We need a lid for the electronics cage of a small racing quadcopter, 3,000 a year, as cheap and light as it can be.

It lies on four posts, 3.5 mm across and tapped M2, at (±6.6, -32.5) and (±6, 20) from the craft's centre, nose toward -y. The M2 × 6 screws may enter a post by no more than 5 mm. A receiver 13 mm wide and 20 mm long is taped to the underside, centred at (0, 5). Its wire antenna, 0.9 mm thick, must come up through the lid at (0, 21).

The pilot sets the camera by hand, so leave at least 8 mm open on the centre line forward of y = -20. The lid carries the craft's full weight, 1 N, when it lands on its back. Use is in halls and on dry grass.

With 1 N in the middle of the 52.5 mm between front and rear posts, the bending moment is 13 N·mm. Clear of the post holes, at least 10 mm of material remains across the lid, so at 1.5 mm thick the stress is 13 / (10 × 1.5² / 6) = 3.5 MPa. Cheap phenolic laminate is ample, drilled and routed from sheet. The thickness also leaves 4.5 mm of screw in each post.

The body is 21 mm wide, so it covers the receiver with 4 mm to spare each side, and its tail is a half circle. Toward the nose it forks into two prongs with round ends of 2.5 mm radius about the front posts. The gap narrows from 9.4 mm at the root to 8.2 mm at the posts, which leaves the camera within reach.

A 1.6 mm hole passes the antenna; two more of that size stand beside it. Twelve slots 1.8 mm wide save about a quarter of a gram.

The model, in FreeCAD:

```python
"""Top plate."""

import math

import FreeCAD as App
import Part
from FreeCAD import Vector

M2_CLEAR = 2.2
FRONT_POST, REAR_POST = (6.6, -32.5), (6, 20)
POSTS = [(side * x, y) for x, y in (FRONT_POST, REAR_POST) for side in (-1, 1)]
TOP_T, TOP_W, TOP_TAIL_Y, TOP_TAPER_Y = 1.5, 21, 16, -14
PRONG_R, FORK_W, FORK_Y, FORK_R = 2.5, 9.4, -17, 2.5
VENT_W = 1.8
CHEVRON_X, CHEVRON_Y, CHEVRON_PITCH, CHEVRON_L, CHEVRON_ANGLE = 3.3, -2.5, 8.5, 4.2, 50
TAIL_VENT, TAIL_VENT_ANGLE = (5.4, 13.7), 42
EDGE_VENT_X, EDGE_VENT_YS, EDGE_VENT_L = 8.1, (8.5, -12), 4
ANTENNA_HOLE, TAIL_HOLE, SMALL_HOLE_D = (0, 21), (2.9, 17.8), 1.6


def arc(start, middle, end):
    return Part.Arc(Vector(*start), Vector(*middle), Vector(*end)).toShape()


def line(start, end):
    return Part.makeLine(Vector(*start), Vector(*end))


def top_outline():
    prong_x, prong_y = FRONT_POST
    half_w = TOP_W / 2
    taper_start = (half_w, TOP_TAPER_Y)
    prong_out = (prong_x + PRONG_R, prong_y)
    prong_in = (prong_x - PRONG_R, prong_y)
    root_start = (FORK_W / 2, FORK_Y - FORK_R)
    root_end = (FORK_W / 2 - FORK_R, FORK_Y)

    # The taper leaves the straight side tangentially
    dx, dy = half_w - prong_out[0], TOP_TAPER_Y - prong_y
    taper_r = (dx ** 2 + dy ** 2) / (2 * dx)
    half_angle = math.atan2(dx, dy)
    taper_mid = (half_w - taper_r * (1 - math.cos(half_angle)),
                 TOP_TAPER_Y - taper_r * math.sin(half_angle))
    root_mid = (root_end[0] + FORK_R * math.sqrt(0.5), root_start[1] + FORK_R * math.sqrt(0.5))

    right = [
        line((half_w, TOP_TAIL_Y), taper_start),
        arc(taper_start, taper_mid, prong_out),
        arc(prong_out, (prong_x, prong_y - PRONG_R), prong_in),
        line(prong_in, root_start),
        arc(root_start, root_mid, root_end),
    ]
    left = [edge.mirror(Vector(0, 0, 0), Vector(1, 0, 0)) for edge in right]
    tail = arc((-half_w, TOP_TAIL_Y), (0, TOP_TAIL_Y + half_w), (half_w, TOP_TAIL_Y))
    fork = line(root_end, (-root_end[0], FORK_Y))
    edges = Part.sortEdges([tail, fork] + right + left)[0]
    return Part.Face(Part.Wire(edges))


def vent(centre, length, angle):
    h, r = length / 2, VENT_W / 2
    wire = Part.Wire([
        line((-h, -r), (h, -r)),
        arc((h, -r), (h + r, 0), (h, r)),
        line((h, r), (-h, r)),
        arc((-h, r), (-h - r, 0), (-h, -r)),
    ])
    slot = Part.Face(wire).extrude(Vector(0, 0, TOP_T))
    slot.Placement = App.Placement(Vector(*centre), App.Rotation(Vector(0, 0, 1), angle))
    return slot


TOP_VENTS = [((side * x, y), length, 90 - side * (90 - angle))
             for (x, y), length, angle in [*[((CHEVRON_X, CHEVRON_Y + k * CHEVRON_PITCH), CHEVRON_L, CHEVRON_ANGLE) for k in (1, 0, -1)],
                                           (TAIL_VENT, CHEVRON_L, TAIL_VENT_ANGLE), *[((EDGE_VENT_X, y), EDGE_VENT_L, 90) for y in EDGE_VENT_YS]]
             for side in (-1, 1)]
TOP_SMALL_HOLES = [ANTENNA_HOLE, TAIL_HOLE, (-TAIL_HOLE[0], TAIL_HOLE[1])]

plate = top_outline().extrude(Vector(0, 0, TOP_T))
cutters = [vent(centre, length, angle) for centre, length, angle in TOP_VENTS]
cutters += [Part.makeCylinder(M2_CLEAR / 2, TOP_T, Vector(*p)) for p in POSTS]
cutters += [Part.makeCylinder(SMALL_HOLE_D / 2, TOP_T, Vector(*p)) for p in TOP_SMALL_HOLES]

result = plate.cut(cutters)
Part.show(result)
```
